Six small magnets sit in a moulded nylon ring that spins at 12,000 rpm under a centrifuge rotor. Should the nylon crack, a band around it must keep the magnets in.

The nylon ring is 44.4 mm outside, and moulding may move that by 0.1 mm either way. At its top is a lip 46.5 mm across; take the lip's lower face as zero. The ring reaches 5.2 mm below it. Each magnet pulls 9 N outward, and the magnets lie between the lip's top and 4.2 mm below zero. A sensor reads their field, so the band must not shield it. The band has to stay on without adhesive, at -20 to 40 °C. One is needed per rotor, 1,000 a year.

Steel that a magnet attracts would shield the field, so the band is aluminium 6061-T6. It is turned from tube and parted off, which wastes little metal on so thin a ring.

The bore is 44.1 mm, 0.3 mm under the nylon's nominal size. With the smallest moulding 0.2 mm of press is left at room temperature. At -20 °C the nylon shrinks about 0.1 mm more than the aluminium, which leaves about 0.1 mm of press in the cold; the hold of such a ring is still to be tested there. A 44.2 mm bore would leave it no sure press, and the band might drop off. The softer nylon takes up most of the squeeze.

The outside is 46.5 mm, flush with the lip, which makes the wall 1.2 mm. Its own spin loads it with only 2,700 × 1,257² × 0.0227² = 2.2 MPa, and the magnets add less than 2 MPa. Once cracked, the nylon's 3.4 g lean on the band too and add about 3 MPa. The press loads it far more. With the 44.1 mm bore, the largest moulding is 0.45 mm too big at 40 °C, and the aluminium stretches by about a fifth of that: 69,000 × 0.09 / 44.1 = 141 MPa, about half of the 275 MPa at which it yields. The height is 4.5 mm: pushed up to the lip, it covers the magnets' lower ends at 4.2 mm and stays 0.7 mm short of the nylon's lower face.

The part in CadQuery (millimetres):

```python
"""Ring band. Origin: middle of the edge that lies on the ring's lip."""

import cadquery as cq

FLANGE_D = 46.5
RING_D = 44.4
BAND_H = 4.5
BAND_PRESS = 0.3  # leaves some press over the moulded ring's whole scatter, down to -20 °C

result = (
    cq.Workplane("XY")
    .circle(FLANGE_D / 2)
    .circle((RING_D - BAND_PRESS) / 2)
    .extrude(-BAND_H)
)
```
